Design the rolling element for a gearbox bearing that uses twelve of them; at 20,000 bearings that is 240,000 a year.

It rolls between an outer raceway of 62.51 mm and an inner one of 40.46 mm, both concentric, with 0.05 mm of total play on diameter. Measured from the roller's mid-length, the outer raceway's working surface ends at 5.36 mm either way. Rib faces stand 6.02 mm either side of the middle, measured 0.9 mm above the outer raceway. They lean back by 0.5 degrees, and the roller's ends slide on them.

The worst radial load on one roller is 20 kN, with the shaft tilted by up to 3 minutes of arc. Thrust adds about 83 N at the ends. At top shaft speed it spins at some 36,000 rpm relative to its cage. Allow 0.04 mm of end play. Gear oil, up to 150 °C.

The raceways and play fix the diameter: (62.51 − 40.46 − 0.05)/2 = 11 mm. The ribs and end play fix the length at 12 mm. What is left to design is the profile.

A straight cylinder would load its edges. I keep 4 mm straight in the middle, then crown each end with two tangent arcs, about 0.03 mm down at 5.3 mm from the middle. The tilt moves that point by only 0.005 mm. The R0.7 corner starts there, just inside the end of the raceway.

Each end is flat in the centre with a rim domed to R50. Against a face leaning 0.5 degrees, the dome touches 0.9 mm in from the roller's surface, clear of the corner, and draws oil in.

100Cr6 at about 62 HRC carries the contact pressure. At 240,000 a year I head the blanks from wire, then tumble, harden and grind them to the whole profile.

The model, in OpenSCAD:

```openscad
// Roller.

$fn = 96;

ROLLER_D = 11;
ROLLER_LENGTH = 12;
ROLLER_CORNER = 0.7;
STRAIGHT = 4;  // the cylindrical middle
CROWN_LENGTH = 2.5;  // of the first arc
CROWN_DROPS = [0.01, 0.065];  // at the end of each arc
END_R = 50;  // the rim of each end face is domed, so that it draws oil in against the rib
CONTACT = 0.9;  // height over the raceway at which dome and rib touch; thrust lifts it to 1.2
RIB_LEAN = 0.5 * PI / 180;  // the rib faces lean back further than a roller can tilt

function direction(angle) = [cos(angle), sin(angle)];

function heading(v) = atan2(v[1], v[0]);

// Points along an arc, without its first one.
function arc(centre, r, start, end, steps) =
    [for (i = [1:steps]) centre + r * direction(start + (end - start) * i / steps)];

// Where two circles cross, to the left of the line from a to b.
function crossing(a, ra, b, rb) =
    let (
        d = norm(b - a),
        u = (b - a) / d,
        along = (d * d + ra * ra - rb * rb) / (2 * d)
    )
    a + along * u + sqrt(ra * ra - along * along) * [-u[1], u[0]];

// Straight middle, crown, corner, domed rim and flat end; both ends are alike.
module roller_section() {
    radius = ROLLER_D / 2;
    half = ROLLER_LENGTH / 2;
    flat = radius - CONTACT - END_R * RIB_LEAN;
    edge = radius - CROWN_DROPS[1];
    corner = [edge, half - pow(edge - flat, 2) / (2 * END_R)];

    // first crown arc, tangent to the straight middle
    crown_r1 = (pow(CROWN_LENGTH, 2) + pow(CROWN_DROPS[0], 2)) / (2 * CROWN_DROPS[0]);
    crown_c1 = [radius - crown_r1, STRAIGHT / 2];
    crown_angle = asin(CROWN_LENGTH / crown_r1);

    // second crown arc, tangent to the first and aimed at the sharp corner
    joint = [radius - CROWN_DROPS[0], STRAIGHT / 2 + CROWN_LENGTH];
    chord = corner - joint;
    crown_r2 = -(chord * chord) / (2 * (chord * direction(crown_angle)));
    crown_c2 = joint - crown_r2 * direction(crown_angle);

    // corner fillet, tangent to the crown and the dome
    dome_c = [flat, half - END_R];
    fillet_c = crossing(crown_c2, crown_r2 - ROLLER_CORNER, dome_c, END_R - ROLLER_CORNER);
    fillet_start = heading(fillet_c - crown_c2);
    fillet_end = heading(fillet_c - dome_c);

    upper = concat(
        [[radius, STRAIGHT / 2]],
        arc(crown_c1, crown_r1, 0, crown_angle, 8),
        arc(crown_c2, crown_r2, crown_angle, fillet_start, 8),
        arc(fillet_c, ROLLER_CORNER, fillet_start, fillet_end, 24),
        arc(dome_c, END_R, fillet_end, 90, 8),
        [[0, half]]
    );
    lower = [for (i = [len(upper) - 1:-1:0]) [upper[i][0], -upper[i][1]]];

    polygon(concat(upper, lower));
}

module roller() {
    rotate_extrude()
        roller_section();
}

roller();
```
